An open drone motor must be cooled by air drawn through its windings. The bell that turns can drive the air; this part moves it.

Measured from the bell's flat top, z up:
- Bell: 112 mm in diameter. Its four air windows are cut through the top from radius 27 mm outward, and open sideways over the 3.5 mm below it. This part must close them from above.
- M3 threads in the top at x = ±34.
- Two round bosses, 19 mm in diameter and 4 mm high, at y = ±45.
- A hub plate, 47 mm in diameter, stands in the middle.
- Folding blades sweep over at z = 5.5.
- A flat ring, 136 mm outside and 112.4 inside, is joined on from below at z = -8.

It turns at up to 2,500 rpm, clockwise in half of the motors and anticlockwise in the rest. Dust, mist and 45 °C air. Annual quantity 240,000.

Half of the motors turn the other way, so I make the vanes straight and radial. They pump less well than curved ones, but one part and one tool then serve both directions.

A disc 1.5 mm thick and 136 mm across covers the bell. From its rim 28 vanes hang down 8 mm to the lower ring, between radii 56.4 and 67.6 mm, just outside the bell's windows. Disc, vanes and ring form closed channels that throw the air outward and draw more through the motor.

The rim moves at 0.068 x 262 = 18 m/s, which loads PA6-GF30 with less than 1 MPa. The vanes are 1.3 mm thick at the disc and drafted, so the part leaves a plain two-plate mould.

Holes of 19.4 mm clear the bosses, and the 48 mm centre clears the hub plate. Two screws hold it, with their heads below the blades.

CAD program (FreeCAD, mm):

```python
"""Motor fan. A radial fan on the bell, which draws air through the stator. The bell's flat top lies at z = 118 here."""

import math
import FreeCAD as App
import Part
from FreeCAD import Vector

DRAFT = 1.0
CLEAR = {2.9: 3.2, 3: 3.4, 3.5: 3.9, 4: 4.5, 5: 5.5, 6: 6.6}
BELL_D = 112
CAP_TOP = 118
FAN_D, FAN_Z, FAN_T, VANES, FAN_SCREW_R = 136, 110, 1.5, 28, 34
BLADE_R = 45
CLAMP_D = 47

Z = Vector(0, 0, 1)


def rect(u0, u1, v0, v1, level, inset=0):
    """A rectangular wire at height level, drawn in by inset on every side."""
    u0, u1, v0, v1 = u0 + inset, u1 - inset, v0 + inset, v1 - inset
    return Part.makePolygon([Vector(u, v, level) for u, v in ((u0, v0), (u1, v0), (u1, v1), (u0, v1), (u0, v0))])


def drilled(shape, points, d, depth):
    """A hole down from each point."""
    return shape.cut([Part.makeCylinder(d / 2, depth, point, -Z) for point in points])


FAN_SEATS = [Vector(x, 0, CAP_TOP + FAN_T + 1) for x in (-FAN_SCREW_R, FAN_SCREW_R)]
BLADE_SEATS = [Vector(0, y, CAP_TOP + FAN_T + 1) for y in (BLADE_R, -BLADE_R)]

fan = Part.makeCylinder(FAN_D / 2, FAN_T, Vector(0, 0, CAP_TOP))
fan = fan.cut(Part.makeCylinder((CLAMP_D + 1) / 2, FAN_T + 2, Vector(0, 0, CAP_TOP - 1)))

# The vanes narrow by DRAFT from the disc down
size = (BELL_D / 2 + 0.4, FAN_D / 2 - 0.4, -0.65, 0.65)
inset = (CAP_TOP - FAN_Z) * math.tan(math.radians(DRAFT))
vane = Part.makeLoft([rect(*size, FAN_Z, inset), rect(*size, CAP_TOP)], True, True)
fan = fan.multiFuse([vane.rotated(Vector(0, 0, 0), Z, 360 * k / VANES) for k in range(VANES)]).removeSplitter()

fan = drilled(fan, BLADE_SEATS, 19.4, FAN_T + 2)
fan = drilled(fan, FAN_SEATS, CLEAR[3], FAN_T + 2)

result = fan
Part.show(result)
```
